- Closes the top of a robot's lifting mast and carries a laser scanner.
- Mast: aluminium box tube, 120 × 100 mm outside, 2 mm wall, corners of 8 mm radius.
- Scanner, centred on the tube: base 78 × 56 mm, 190 g, on a foam gasket. Four M4 screws from above on a 66 × 40 mm pattern; there is no reach from below.
- Its lead, 4 mm thick with a small plug, comes up at the centre.
- At assembly a casing with an opening of 126 × 106 mm is lowered over the mast's top. It brings two guide pads, 122 mm apart across the mast's 120 mm, and on the opening a rubber lip of 119.4 × 99.4 mm inside, which wipes the mast.
- Rain to IP55, −20 to +50 °C.
- 60 a year.

With no reach from below, the screws need their threads in the cap itself. That sets its thickness: 4 mm gives an M4 screw 4/0.7 = 5.7 turns, ample for a 190 g scanner. A 2 mm sheet would give fewer than three.

The outline is the tube's own, 120 × 100 mm with 8 mm corners. Nothing stands out, so the casing's opening passes with 3 mm all round and its guide pads with 1 mm a side, and the joint can be welded along the edge, which keeps rain out for good. The bead must be ground flush with the tube, or it catches on the pads and tears the lip. A cap set inside the tube would leave a rim that holds water round the scanner.

I laser-cut it from 5052, which welds well to the aluminium tube. The lead's hole is 14 mm and sits in the middle, under the scanner's base, where the gasket surrounds it. The screw holes go right through and lie under the base too, so they need sealing at the screw heads.

CAD program (build123d, mm):

```python
"""Mast cap."""

import math
from build123d import *

HULL_T = 4
MAST = (120, 100, 2, 8)
SCANNER_PORT = 14


def grid(dx, dy, at=(0, 0)):
    return [(at[0] + i * dx / 2, at[1] + j * dy / 2) for j in (-1, 1) for i in (-1, 1)]


def on(place, points):
    return [place * Pos(*p) for p in points]


def top(z):
    return Pos(0, 0, z)


def above(z, points):
    return on(top(z), points)


SCANNER_SCREWS = grid(66, 40)


def outline(*corners):
    """A face through corners (x, y) or (x, y, radius)."""
    spots, runs = [Vector(*c[:2]) for c in corners], []
    for k, corner in enumerate(corners):
        p, r = spots[k], corner[2] if len(corner) > 2 else 0
        a, b = (spots[k - 1] - p).normalized(), (spots[(k + 1) % len(spots)] - p).normalized()
        half = math.radians(a.get_angle(b)) / 2
        runs.append([p + a * (r / math.tan(half)), p + (a + b).normalized() * (r / math.sin(half) - r), p + b * (r / math.tan(half))] if r else [p])
    edges = []
    for run, following in zip(runs, runs[1:] + runs[:1]):
        if len(run) > 1:
            edges.append(Edge.make_three_point_arc(*run))
        if (following[0] - run[-1]).length > 1e-4:
            edges.append(Edge.make_line(run[-1], following[0]))
    face = Face(Wire(edges))
    return face if face.normal_at().Z > 0 else -face


def rounded(points, r):
    return outline(*[(*p, r) for p in points])


def oblong(width, length, r=0, at=(0, 0)):
    a, b, c, d = grid(width, length, at)
    return rounded([a, b, d, c], r)


def pad(face, start, end, place=Location(), mode=Mode.ADD):
    """Extrudes a sketch, or several, along the z of a place."""
    faces = [place * top(start) * f for f in (face if isinstance(face, list) else [face])]
    extrude(faces, end - start, dir=Plane(place).z_dir, mode=mode)


def drill(places, d, depth):
    with Locations(*places):
        Cylinder(d / 2, depth, align=(Align.CENTER, Align.CENTER, Align.MAX), mode=Mode.SUBTRACT)


with BuildPart() as cap:
    pad(oblong(MAST[0], MAST[1], MAST[3]), 0, HULL_T)
    drill(above(HULL_T, SCANNER_SCREWS), 4, HULL_T)
    drill([top(HULL_T)], SCANNER_PORT, HULL_T)

result = cap.part
```
